Each lamp of a disinfection tower stands still inside a tube that turns half a turn round it. Design the fixed foot on which both stand. Heights are from the base plate's top.

- The plate has a recess 20 mm wide and 2 mm deep, with an M6 thread at its centre.
- The tube weighs 1.4 kg and runs dry on a flanged bronze bush, 16 mm long. Its bore is 39.92 to 39.94 mm once pressed in, and its lower face sits 2 to 3 mm up.
- The lamp's seat is a plug 32 mm in diameter with a 20 mm deep recess below. It rides on a spring 24 mm across, 1.6 mm wire, 64 mm long when free. The plug's lower end is at 34.3 mm with a lamp in, and 26 mm lower during a lamp change. It must not jump out when the lamp is gone.
- The tube's window begins at 69 mm.
- For service the foot comes out with the tube, with under 3 mm of lift.
- 1,600 a year.

One turned piece does both jobs: a journal outside for the bush and a cup inside for the lamp's seat. It is 6061, nickel-plated so that the bronze doesn't run on soft aluminium.

The journal is turned to 39.85 mm and grows to about 39.88 mm with plating. That leaves 0.04 to 0.06 mm of play. It ends 20 mm up, past the bush's upper end at 18.3 mm. A flange 2.3 mm thick carries the tube's weight.

The cup's 32.5 mm bore ends 7.5 mm up, just under the pressed seat at 8.3 mm. Below it, a 25 mm pocket centres the spring round the head of the M6 screw. Without a lamp the spring lifts the seat to 47.5 mm. The cup is 54 mm high, so 6.5 mm of the seat stays in it, and its rim stays under the window. The pilot is only 1.5 mm long, to come free within the lift allowed.

The part in build123d (millimetres):

```python
"""Lamp spindle."""

from build123d import *

CLEAR = {3: 3.4, 4: 4.5, 5: 5.5, 6: 6.6, 8: 9}  # clearance holes
BUSH_BORE = 40
SPINDLE_JOURNAL = BUSH_BORE - 0.15  # before plating; it runs free in the bush, whose bore closes as it is pressed in
SPINDLE_PILOT, SPINDLE_PILOT_L, SPINDLE_FLANGE, SPINDLE_FLANGE_T = 20, 1.5, 50, 2.3
SPINDLE_JOURNAL_L, SPINDLE_CUP, SPINDLE_H, SPINDLE_BORE, SPINDLE_FLOOR, SPINDLE_POCKET = 20, 36, 54, 32.5, 3.5, 4
SEAT_RECESS = 25
UP, DOWN = (Align.CENTER, Align.CENTER, Align.MIN), (Align.CENTER, Align.CENTER, Align.MAX)


def rim(part, z, radius):
    """The circular edges of that radius at that height."""
    return [e for e in part.edges().filter_by(GeomType.CIRCLE) if abs(e.arc_center.Z - z) < 0.01 and abs(e.radius - radius) < 0.01]


with BuildPart() as spindle:
    Cylinder(SPINDLE_PILOT / 2 - 0.05, SPINDLE_PILOT_L, align=DOWN)
    Cylinder(SPINDLE_FLANGE / 2, SPINDLE_FLANGE_T, align=UP)
    Cylinder(SPINDLE_JOURNAL / 2, SPINDLE_JOURNAL_L, align=UP)
    Cylinder(SPINDLE_CUP / 2, SPINDLE_H, align=UP)
    with Locations((0, 0, SPINDLE_H)):
        CounterBoreHole(CLEAR[6] / 2, SEAT_RECESS / 2, SPINDLE_H - SPINDLE_FLOOR)  # the screw's head lies inside the spring
        Hole(SPINDLE_BORE / 2, SPINDLE_H - SPINDLE_FLOOR - SPINDLE_POCKET)
    chamfer(rim(spindle, SPINDLE_JOURNAL_L, SPINDLE_JOURNAL / 2), 1.2)
    chamfer(rim(spindle, SPINDLE_H, SPINDLE_CUP / 2) + rim(spindle, SPINDLE_H, SPINDLE_BORE / 2) + rim(spindle, -SPINDLE_PILOT_L, SPINDLE_PILOT / 2 - 0.05), 0.5)

result = spindle.part
```
